Two slotted aluminium profiles, 25 x 25 mm, meet at a corner of a robot's sensor deck, and this part joins them.

- Datum: the corner where the planes of the profiles' outer faces meet, at mid-height.
- The cross profile lies along the front plane. It starts 2 mm from the datum.
- The side profile lies along the other plane. It butts against the cross profile and starts 25 mm from the datum.
- Slots for M5 nuts run along the middle of every face.
- The lid lies directly under both profiles. Sensors may stand on top further along.
- The deck is lifted by its side profiles: about 60 N at this corner.
- Outdoors, handled often.
- Six of this hand a year.

The butted profiles have nothing of their own to hold them, and the lid leaves no room below. So the strap wraps the corner from outside and from above: 2 mm 5052 sheet, laser-cut, folded and powder-coated.

The front leg is 72 mm long and takes two screws. The side leg is 50 mm long, and its one screw sits 38 mm from the strap's corner, 11 mm inside the side profile's end. An M5 screw clamps with some 3 kN, so friction alone holds several times the 60 N.

A 25 mm flange folds over the cross profile and takes three more screws. It keeps the long leg from twisting on its slot. It starts 5 mm from the corner, so that the two bends do not run into each other. Both legs end 1 mm above the lid. The free corners of the side leg and the flange are rounded to 2 mm for the hands that lift the deck.

The model, in build123d:

```python
"""Corner strap. The origin is its outer corner at the profiles' mid-height, so the brief's datum lies at (2, 2, 0); x runs along the cross profile, y along the side profile, and z is up."""

from functools import cache
from build123d import *

CLEAR = {3: 3.4, 4: 4.5, 5: 5.5, 6: 6.6, 8: 9}
SHEET = 2
DECK_BAR = 25
CORNER_LEGS, CORNER_H, CORNER_FRONT_SCREWS, CORNER_SIDE_SCREW = (72, 50), 22, (11, 41), 38
CORNER_FLANGE, CORNER_RELIEF, CORNER_TOP_SCREWS = 25, 5, (12, 32, 62)
X, Y, Z = Vector(1, 0, 0), Vector(0, 1, 0), Vector(0, 0, 1)


def place(origin, z=Z, x=None):
    return Location(Plane(origin=origin, z_dir=z, x_dir=x))


def folded(points, plane, t=SHEET, radius=None):
    """Section of a folded sheet: the metal lies left of the points, and the inside radius is one thickness unless given."""
    corners = [Vector(p) for p in points]
    lefts = [Z.cross(b - a).normalized() for a, b in zip(corners, corners[1:])]
    far = [p + n * t for p, n in zip(corners, [lefts[0], *(a + b for a, b in zip(lefts, lefts[1:])), lefts[-1]])]
    with BuildSketch(plane) as sketch:
        with BuildLine():
            Polyline(*corners, *far[::-1], close=True)
        make_face()
        for k in range(1, len(corners) - 1):
            inner, outer = (far[k], corners[k]) if lefts[k - 1].cross(lefts[k]).Z > 0 else (corners[k], far[k])
            fillet(sketch.vertices().sort_by_distance(inner)[0], radius or t)
            fillet(sketch.vertices().sort_by_distance(outer)[0], (radius or t) + t)
    return sketch.sketch


def round_tips(part, across, along, ends=(0, -1), radius=3, t=SHEET):
    """Rounds the free corners of a folded sheet: its short edges that lie furthest along an axis."""
    groups = part.edges().filter_by(across).filter_by(lambda e: abs(e.length - t) < 0.01).group_by(along)
    fillet([e for k in ends for e in groups[k]], radius)


def corner_screws(up=1):
    """A corner strap's screws; its top flange lies toward up along z."""
    return [*[place((x, 0, 0), -Y, X) for x in CORNER_FRONT_SCREWS], place((0, CORNER_SIDE_SCREW, 0), -X, Y),
            *[place((x, DECK_BAR / 2 + SHEET, up * (DECK_BAR / 2 + SHEET)), Z * up, X) for x in CORNER_TOP_SCREWS]]


@cache
def make_corner_strap():
    top = DECK_BAR / 2 + SHEET
    knee = top - 2 * SHEET
    with BuildPart() as strap:
        extrude(folded([(0, CORNER_LEGS[1]), (0, 0), (CORNER_LEGS[0], 0)], Plane.XY).moved(Pos(0, 0, knee)), amount=CORNER_H, dir=-Z)
        round_tips(strap, Axis.X, Axis.Y, [-1], 2)
        extrude(folded([(CORNER_FLANGE, top), (0, top), (0, 0)], Plane.YZ).moved(Pos(CORNER_RELIEF, 0, 0)), amount=CORNER_LEGS[0] - CORNER_RELIEF, dir=X)
        round_tips(strap, Axis.Z, Axis.Y, [-1], 2)
        with Locations(corner_screws()):
            Hole(CLEAR[5] / 2, SHEET)
    return strap.part


result = make_corner_strap()
```
